- Closes one side of a vacuum chamber and carries the shelves. 6,000 a year; the same piece serves left and right.
- Datum: middle of the joint face, x outward, z up; mm.
- Seat: a polycarbonate ledge in a bay of 188 x 213, with a clear window of 165 x 190. From the panel's edge inward the ledge has a flat band 6 wide, a groove 2.5 wide and 1 deep, and a land 1.5 wide. The joint is permanent and gas-tight.
- Shelves: 6.5 thick, edges 6 inside the joint face, 30 N each. Four levels, 47 apart, the lowest at z -65. A half-drawn shelf mustn't tip.
- Port at z -83.5: G1/4 shank (13.16), 18 long; hexagon outside, 21 across flats and 23 across its turned corners, kept from turning; O-ring 14 x 2; nut inside, 17 across flats and 12 thick.
- Full vacuum for days, 5 to 40 °C, water vapour. Samples must be visible, but shielded from ultraviolet and blue light.

The air pushes on 185 x 210 mm with 0.1 MPa, or 3.9 kN. Flat and 4.5 thick, the panel would see about 55 MPa; I want under 14 for a lasting load in polycarbonate. So it bulges outward by 16, and the wall thickens to 5.7 at the border, where it bends most. The bulge is set 8 above centre, which puts the port's centre on the flat border.

It is moulded in amber PC in a plain two-plate tool and vibration welded. A bead 6 wide and 0.6 high melts onto the ledge's flat band until the panel meets the land; the groove takes the flash.

The rails reach 12 inward, so each shelf edge rests on about 6. A guard 7.6 above each rail holds a drawn shelf down. The O-ring's seat is 1.6 deep, a squeeze of 20%, and a socket 1.2 deep holds the hexagon.

The part in FreeCAD (millimetres):

```python
"""Side panel."""

import math

import FreeCAD as App
import Part
from FreeCAD import Vector

WALL = 4.5  # the wall away from the border, which is thicker
EDGE_R = 1.5
DRAFT = 1
BAY_W, BAY_H = 188, 213  # the bay that takes the panel
BULGE_FLAT, BULGE_BLEND = (70, 78), 45
PANEL_PLAY = 1.5
WELD_W = 6
WELD_MELT = 0.6  # the panel is drawn standing on its bead, before that melts down to the stop
SIDE_BULGE = (164, 172, 8, 16)  # width, height, offset of the base, rise
HAUNCH = 1.2  # the wall thickens inward toward the border, which bends most under vacuum
RAIL_Z, RAIL_PITCH, RAIL_COUNT, RAIL_OUT, RAIL_L, RAIL_T = -65, 47, 4, 12, 144, 2.4
GUARD_GAP = 7.6  # a guard over each rail keeps a drawn shelf from tipping
PORT_X, PORT_Z, PORT_BOSS_D, PORT_HOLE_D = 7.8, -83.5, 29, 13.5
SEAL_SEAT_D = 18.6
SEAL_SEAT_DEPTH = 1.6
HEX_AF = 21
HEX_D = 23
NUT_SEAT_X, NUT_SEAT_D = WELD_MELT + HAUNCH, 21  # a spot face, on which the nut turns clear of the body's ledge
SOCKET_DEPTH, SOCKET_PLAY = 1.2, 0.3  # holds the hexagon, so that the fitting can't turn loose
X, Z = Vector(1, 0, 0), Vector(0, 0, 1)


def bulge(x, width, height, shift, rise):
    """A low, blended pyramid that stiffens a wall."""
    (y0, y1), (z0, z1) = span(width), span(height, shift)
    (flat_y0, flat_y1), (flat_z0, flat_z1) = span(BULGE_FLAT[0]), span(BULGE_FLAT[1])
    # drawn rising along y, then turned to rise along x
    pyramid = Part.makeWedge(y0, x, z0, flat_z0, flat_y0, y1, x + rise, z1, flat_z1, flat_y1)
    edges = [e for e in pyramid.Edges if e.CenterOfMass.y > x + 0.01]
    return pyramid.makeFillet(BULGE_BLEND, edges).rotated(Vector(), Z, -90)


def span(size, middle=0):
    return middle - size / 2, middle + size / 2


def outline(x, radius, arcs):
    """A closed wire of arcs (y, z, start, end), joined by straight lines."""
    points = []
    for y, z, start, end in arcs:
        angles = [math.radians(a) for a in (start, (start + end) / 2, end)]
        points.append([Vector(x, y + radius * math.cos(a), z + radius * math.sin(a)) for a in angles])
    edges = []
    for i, arc in enumerate(points):
        edges.append(Part.LineSegment(points[i - 1][2], arc[0]).toShape())
        edges.append(Part.Arc(*arc).toShape())
    return Part.Wire(edges)


def hexagon(x, play=0):
    """The hexagon of the fittings, with turned corners."""
    radius = (HEX_D + play) / 2
    half = math.degrees(math.acos((HEX_AF + play) / 2 / radius))
    return outline(x, radius, [(0, PORT_Z, a + half, a + 60 - half) for a in range(0, 360, 60)])


def rim(x, inset, radius=EDGE_R):
    """The outline of a side panel, drawn in by inset."""
    y = BAY_W / 2 - PANEL_PLAY - inset - radius
    z = BAY_H / 2 - PANEL_PLAY - inset - radius
    return outline(x, radius, [(y, z, 0, 90), (-y, z, 90, 180), (-y, -z, 180, 270), (y, -z, 270, 360)])


inner, outer = WELD_MELT, WELD_MELT + HAUNCH + WALL
hollow = (*SIDE_BULGE[:-1], SIDE_BULGE[-1] + HAUNCH)
reach = WELD_MELT + hollow[-1] + 1 + RAIL_OUT
slope = math.tan(math.radians(DRAFT))
root = 2 * reach * slope

inset = (HAUNCH + WALL) * slope
panel = Part.makeLoft([rim(inner, 0), rim(outer, inset, EDGE_R - inset)], True, True)

# weld bead
bead = Part.Face(rim(0, 0)).extrude(X * WELD_MELT)
bead = bead.cut(Part.Face(rim(0, WELD_W)).extrude(X * WELD_MELT))
panel = panel.fuse(bead).removeSplitter()
panel = panel.fuse(bulge(outer, *SIDE_BULGE)).removeSplitter()

boss_top = PORT_X + SOCKET_DEPTH
boss = Part.makeCone(PORT_BOSS_D / 2 + 0.5, PORT_BOSS_D / 2, WALL + SOCKET_DEPTH, Vector(PORT_X - WALL, 0, PORT_Z), X)
boss = boss.makeFillet(EDGE_R, [e for e in boss.Edges if e.CenterOfMass.x > boss_top - 0.01])
panel = panel.fuse(boss).removeSplitter()

socket = Part.makeLoft(
    [hexagon(PORT_X, SOCKET_PLAY), hexagon(boss_top, SOCKET_PLAY + 2 * SOCKET_DEPTH * slope)], True, True
)
panel = panel.cut(socket)
panel = panel.cut(bulge(inner, *hollow))
panel = panel.cut(
    Part.makeCone(NUT_SEAT_D / 2 + 0.5, NUT_SEAT_D / 2, HAUNCH, Vector(NUT_SEAT_X - HAUNCH, 0, PORT_Z), X)
)
panel = panel.cut(Part.makeCylinder(PORT_HOLE_D / 2, 2 * WALL, Vector(PORT_X - 2 * WALL, 0, PORT_Z), X))
panel = panel.cut(
    Part.makeCylinder(SEAL_SEAT_D / 2, SEAL_SEAT_DEPTH + WALL, Vector(PORT_X - SEAL_SEAT_DEPTH, 0, PORT_Z), X)
)

# shelf rails and their guards bridge the bulge, and run out before its edge
middle = outer - WALL / 2
foot, height = (RAIL_L + WALL) / 2, RAIL_OUT + WALL
runout = Part.Face(Part.makePolygon([
    Vector(middle, -foot, -BAY_H / 2),
    Vector(middle, foot, -BAY_H / 2),
    Vector(middle - height, foot - height, -BAY_H / 2),
    Vector(middle - height, height - foot, -BAY_H / 2),
    Vector(middle, -foot, -BAY_H / 2),
])).extrude(Z * BAY_H)
limit = runout.fuse(bulge(middle, *SIDE_BULGE))

rails = []
for k in range(RAIL_COUNT):
    for offset in (-RAIL_T / 2, GUARD_GAP + RAIL_T / 2):
        z = RAIL_Z + k * RAIL_PITCH + offset
        (y0, y1), (z0, z1) = span(RAIL_L), span(RAIL_T, z)
        (root_y0, root_y1), (root_z0, root_z1) = span(RAIL_L + root), span(RAIL_T + root, z)
        rail = Part.makeWedge(y0, -RAIL_OUT, z0, root_z0, root_y0, y1, reach - RAIL_OUT, z1, root_z1, root_y1)
        rails += rail.rotated(Vector(), Z, -90).common(limit).removeSplitter().Solids

result = panel.multiFuse(rails).removeSplitter()
Part.show(result)
```
